Water that condenses under the lid of a sealed copper chamber must get back to the floor, and this part carries it down round a solid post of 3.0 mm diameter. It fills the 1.5 mm between two copper-cloth wicks and also has to press both against their plates while the chamber is closed in a press at 850 °C. Posts are mostly 10 mm apart, but the nearest two are 7.2 mm apart, and vapor must pass between neighbours. There are 56 in a chamber, 1.68 million a year.

The part has to be porous right through, yet stiff enough to push on the wicks. A ring of coarse sintered bronze powder, pressed lightly so that its pores stay open, does both. The grade must be low in tin, because bronze with 10% tin begins to melt near 840 °C.

Its height is 1.6 mm, 0.1 mm more than the gap. The press squeezes it, so it touches both wicks and can sinter to them.

The bore is 3.1 mm and drops over the post with 0.05 mm all round. The outside diameter is 6.5 mm, which gives a 1.7 mm wall for water and for safe handling of a weak pressing. At the closest pair of posts 0.7 mm stays open for vapor, and at the usual spacing 3.5 mm.

A plain ring comes out of a simple die with one core rod.

The model, in CadQuery:

```python
"""Wick sleeve. A ring of sintered powder round a post: it presses both wicks to their plates, and leads the water back to the floor."""

import cadquery as cq

DEPTH = 2.5
WICK_T = 0.5
SQUEEZE = 0.1  # posts and sleeves are so much taller than their room, and are crushed as the chamber shuts
POST_H = DEPTH + SQUEEZE
SLEEVE_D, SLEEVE_BORE, SLEEVE_H = 6.5, 3.1, POST_H - 2 * WICK_T

sleeve = (
    cq.Workplane("XY")
    .circle(SLEEVE_D / 2)
    .circle(SLEEVE_BORE / 2)
    .extrude(SLEEVE_H)
)

result = sleeve
```
